This flange joins a vacuum adapter to a chamber's DN100 CF port (ISO 3669) and carries the tube behind it. Heights are from its sealing face.

- Gasket: copper, 120.45 × 101.8 × 2 mm, centred by this flange. The port bites it from the other side with an edge on 115.3 mm, 0.65 mm under its face. The two flange faces touch when bolted.
- Bolts: 16 M8 on 130.3 mm, long enough for a 20 mm flange, tightened to 20 N m. Nuts with 16 mm washers bear on the back.
- Tube: stainless 304, 101.6 mm outside, 97.4 mm bore, its end at 10 mm. The joint must leave no crevice open to the bore.
- Helium must reach the gasket's outside with the joint closed.
- Twist from the tube: 3 kN m.
- Vacuum to 1e-8 mbar, -20 to 150 °C.
- 200 a year, on a lathe without face-grooving tools.

The edge must cut copper and stay sharp, and the tube must weld on cleanly, so the flange is 304. A forged ring is turned on both sides, then drilled and slotted.

Face, recess and knife edge are cut in one chucking, so they run true to each other. The tip on 115.3 mm is 0.65 mm under the face, which protects it and gives a 0.35 mm bite. The 20° flank drives copper against the 120.6 mm recess wall. It ends in a root 1 mm wide, the width of a small boring bar's end edge.

Only 0.65 mm of metal stands between recess and bolt holes, so their edges are broken by just 0.2 mm. Two 1.5 mm slots midway between holes deepen from 1.3 to 3 mm at the rim and lead helium in.

The 101.9 mm socket has a shoulder at 10 mm for one weld from the bore. That puts the joint more than 9 mm behind the knife tip. The outside seam stays open, so it traps no gas.

The part in CadQuery (millimetres):

```python
"""CF flange. Sealing face on z = 0, tube socket in the back."""

from math import radians, tan
import cadquery as cq

BORE = 97  # through the flange
EDGE_BREAK = 0.2
SOCKET_D = 101.9  # leaves a fine open seam outside, so that no gas is trapped
SOCKET_R = 0.4  # corner at the shoulder
CF_D = 151.6
CF_T = 20
CF_CHAMFER = 0.8
CF_SETBACK = 10  # face to the tube's shoulder under the weld
BOLT_CIRCLE = 130.3
BOLT_HOLES = 16
BOLT_HOLE_D = 8.4  # for M8
RECESS_D = 120.6  # +0.1/0; centres the gasket and backs it when the joint is bolted
KNIFE_D = 115.3
KNIFE_DEPTH = 0.65  # tip under the face
KNIFE_FLANK = 20  # air side, to the face
KNIFE_BACK = 30  # vacuum side, to the axis
ROOT_W = 1  # the flank ends in a root as wide as the turning tool, 0.25 clear of the gasket
ROOT_DEPTH = 1.3  # at the recess wall
ROOT_R = 0.1  # between root and wall
FLOOR_DEPTH = 1.2  # inside the knife edge
SLOT_W = 1.5
SLOT_DEPTH_IN = 1.3  # where it runs out in the root
SLOT_DEPTH_OUT = 3  # at the rim
HOLE_START = 180 / BOLT_HOLES  # the slots lie midway between holes
SLOT_END_D = RECESS_D - SLOT_W
ROOT_D = RECESS_D - 2 * ROOT_W
FLANK_DEPTH = KNIFE_DEPTH + (ROOT_D - KNIFE_D) / 2 * tan(radians(KNIFE_FLANK))
FLOOR_D = KNIFE_D - 2 * (FLOOR_DEPTH - KNIFE_DEPTH) * tan(radians(KNIFE_BACK))
KNIFE = [(FLOOR_D / 2, FLOOR_DEPTH), (KNIFE_D / 2, KNIFE_DEPTH), (ROOT_D / 2, FLANK_DEPTH)]


def circles(piece, d):
    """The round edges of diameter d, from the bottom up."""
    return (
        piece.edges("%CIRCLE")
        .filter(lambda e: abs(2 * e.radius() - d) < 0.01)
        .sort(lambda e: e.Center().z)
    )


flange = (
    cq.Workplane("XY")
    .circle(CF_D / 2)
    .extrude(CF_T)
    .edges("%CIRCLE")
    .chamfer(CF_CHAMFER)
    .faces(">Z")
    .workplane(origin=(0, 0, 0))
    .cboreHole(BORE, SOCKET_D, CF_T - CF_SETBACK)
)
flange = circles(flange, SOCKET_D)[0].fillet(SOCKET_R)

# gasket recess, which leaves the knife edge standing
recess = (
    cq.Workplane("XZ")
    .polyline([(0, 0), (0, FLOOR_DEPTH), *KNIFE, (RECESS_D / 2, ROOT_DEPTH), (RECESS_D / 2, 0)])
    .close()
    .revolve(360, (0, 0, 0), (0, 1, 0))
)
flange = flange.cut(recess)
flange = circles(flange, RECESS_D)[-1].fillet(ROOT_R)

flange = (
    flange.faces(">Z")
    .workplane(origin=(0, 0, 0))
    .polarArray(BOLT_CIRCLE / 2, HOLE_START, 360, BOLT_HOLES)
    .hole(BOLT_HOLE_D)
)
flange = (
    circles(flange, BOLT_HOLE_D)
    .add(circles(flange, SOCKET_D)[-1])
    .add(circles(flange, RECESS_D)[0])
    .add(circles(flange, BORE)[0])
    .chamfer(EDGE_BREAK)
)

# two opposite leak-test slots, deepening outward
slot = (
    cq.Workplane("XZ")
    .polyline([
        (SLOT_END_D / 2, 0),
        (CF_D / 2, 0),
        (CF_D / 2, SLOT_DEPTH_OUT),
        (SLOT_END_D / 2, SLOT_DEPTH_IN),
    ])
    .close()
    .extrude(SLOT_W / 2, both=True)
)
result = flange.cut(slot).cut(slot.mirror("YZ"))
```
